The moving blade of small folding scissors, worked by the thumb, is yours.

Datum: the rivet's axis, x toward the tips, y toward the thumb. The lever lies against the flat face of a 1.13 mm arm. The arm's cutting edge runs from (8.8, -2.4) to (28.4, -1.7), with its metal above. Shut, the lever stops on the arm's own edge at y = 5.1, between x = -35 and -27, so its thumb end must reach into the arm's plane. It must also stay partly in its own plane, where a ledge holds it when folded.

The rivet has a 2.4 mm shoulder and a 90° sunk head that must end flush; it leaves 0.02 mm of end play. The edges must still press together. A hairpin pushes the thumb end open.

Depth beside the arm: 1.21 mm. Thumb force: 20 N, 29 mm from the rivet. Damp use. 50,000 a year.

The lever must shear against the arm at one end and land on its edge at the other, so it can't be quite flat.

It is made in a progressive die from 420 stainless strip, ground to 1.13 mm beforehand, since the cranked lever can't be ground flat. It is then hardened in vacuum, which leaves no scale, and only its edge is ground. Behind the rivet, the shank is cranked 0.6 mm toward the arm at 15°. About half its thickness then meets the arm's edge, and the other half stays in its own plane for the ledge. The bend starts about 7 mm from the rivet, clear of the hole.

From 6 mm ahead of the rivet the blade is set 0.5° toward the arm, about 0.2 mm at the tip. That takes up the end play and presses the edges together as they cross. The edge is about 20 mm long, ground at 60°. The bevel is tilted by the same 0.5° as the blade, which leaves a blunt land of 0.05 mm all along the edge. A level bevel would let the land grow from 0.08 mm at the heel to 0.26 mm at the tip.

The hole is 2.5 mm, countersunk to 3.3 mm. The thumb part is 2.4 mm wide: 20 × 21 / 1.08 = 390 MPa, which hardened steel bears.

The model, in OpenSCAD:

```openscad
/*
Scissor lever. The shank is cranked halfway into the arm's plane, so that it meets both the hairpin and the spacer's ledge.

Drawn in its own axes about the rivet, with the arm above it, on z = 1.13. The brief's axes are the arm's: shut, the lever is turned
4.3° clockwise in them, seen from above.
*/

$fn = 240;
eps = 0.01;

thin_t = 1.21;
thin_spring_t = 1.17;
side_play = 0.04;  // tools are ground this much thinner than their springs, and run oiled
scissor_t = thin_spring_t - side_play;
pin_play = 0.1;
rivet_shoulder_d = 2.4;
rivet_sink = 0.4;
lever_hole_d = rivet_shoulder_d + pin_play;
lever_edge = [[30.4, 0.7], [9.3, 1.7]];
scissor_bevel = 60;
crank_x = -7.4;
crank_angle = 15;
crank_r = 2;
crank_rise = 0.6;
// the lever's blade is set toward the arm: it takes up the rivet's play, and the edges press as they cross
bow_x = 6;
bow_angle = 0.5;
bow_l = 27;

function xy(c) = [c.x, c.y];
function unit(v) = v / norm(v);

// A point turned about the origin, then moved.
function turned(p, at, angle) =
    at + [p.x * cos(angle) - p.y * sin(angle), p.x * sin(angle) + p.y * cos(angle)];

// The points of one corner, [x, y] or [x, y, radius], between its neighbours.
function corner(before, c, after) =
    let (
        p = xy(c),
        r = len(c) > 2 ? c[2] : 0,
        way_in = unit(p - xy(before)),
        way_out = unit(xy(after) - p),
        turn = atan2(cross(way_in, way_out), way_in * way_out),
        start = p - way_in * r * tan(abs(turn) / 2),
        centre = start + sign(turn) * r * [-way_in.y, way_in.x],
        steps = ceil(abs(turn) * $fn / 360)
    )
    r == 0 ? [p] : [for (k = [0:steps]) turned(start - centre, centre, turn * k / steps)];

// A closed outline with straight sides and rounded corners.
function outline(corners) =
    let (n = len(corners))
    [for (i = [0:n - 1]) each corner(corners[(i + n - 1) % n], corners[i], corners[(i + 1) % n])];

// The edge from a to b, drawn on past its ends.
function run_out(a, b, before = 0, after = 0) =
    let (way = unit(b - a))
    [a - way * before, b + way * after];

// What the wheel takes off the underside, left of the edge from a to b, falling from z.
module bevel(a, b, z, angle) {
    way = b - a;
    slope = tan(angle);
    depth = z + 0.05;
    translate([a.x, a.y, z])
        rotate([0, 0, atan2(way.y, way.x)])
            rotate([90, 0, 90])
                linear_extrude(norm(way))
                    polygon([[-0.5, 0.5 * slope], [-0.5, -depth], [depth / slope, -depth]]);
}

module lever_blank() {
    thumb = [[-20, 3.4, 15], [-29, 5.7, 1.1], [-29.5, 3.3, 1.1], [-20, 1, 15]];  // its end lands on the arm
    polygon(outline([
        [-3.4, -3.8, 1],
        [22.5, -3.3, 22],
        [each lever_edge[0], 0.3],
        [each lever_edge[1], 0.6],
        [8, 3.4, 0.6],
        each thumb,
        [-6.7, 1, 2.5],
    ]));
}

module lever_bevels() {
    edge = run_out(lever_edge[0], lever_edge[1], 1, -0.6);
    bevel(edge[0], edge[1], scissor_t - 0.05, scissor_bevel);
}

// The rivet's hole, countersunk from z = 0 upward.
module rivet_hole() {
    translate([0, 0, -1])
        cylinder(h = scissor_t + 2, d = lever_hole_d);
    translate([0, 0, -eps])
        cylinder(h = rivet_sink + eps, r1 = lever_hole_d / 2 + rivet_sink + eps, r2 = lever_hole_d / 2);
}

mid_r = crank_r + thin_t / 2;
mid = scissor_t / 2;
x = crank_x - mid_r * tan(crank_angle / 2);
run = crank_rise / tan(crank_angle);
inner_r = mid_r - mid;
outer_r = mid_r + mid;
// the corners of the two sides lie this far before and behind those of the middle line
crank_skew = mid * tan(crank_angle / 2);
bow_skew = mid * tan(bow_angle / 2);
tip_low = turned([bow_l, -mid], [bow_x, mid], bow_angle);
tip_high = turned([bow_l, mid], [bow_x, mid], bow_angle);
side = [
    tip_low,
    [bow_x + bow_skew, 0, outer_r],
    [x - crank_skew, 0, outer_r],
    [x - run - crank_skew, crank_rise, inner_r],
    [-40, crank_rise],
    [-40, crank_rise + scissor_t],
    [x - run + crank_skew, crank_rise + scissor_t, outer_r],
    [x + crank_skew, scissor_t, inner_r],
    [bow_x - bow_skew, scissor_t, inner_r],
    tip_high,
];

difference() {
    intersection() {
        rotate([90, 0, 0])
            linear_extrude(16, center = true)
                polygon(outline(side));
        linear_extrude(8, center = true)
            lever_blank();
    }
    rivet_hole();  // the rivet's countersink is on the underside
    // the bevel is tilted with the blade, so that the land at the edge stays even
    translate([bow_x, 0, mid])
        rotate([0, -bow_angle, 0])
            translate([-bow_x, 0, -mid])
                lever_bevels();
}
```
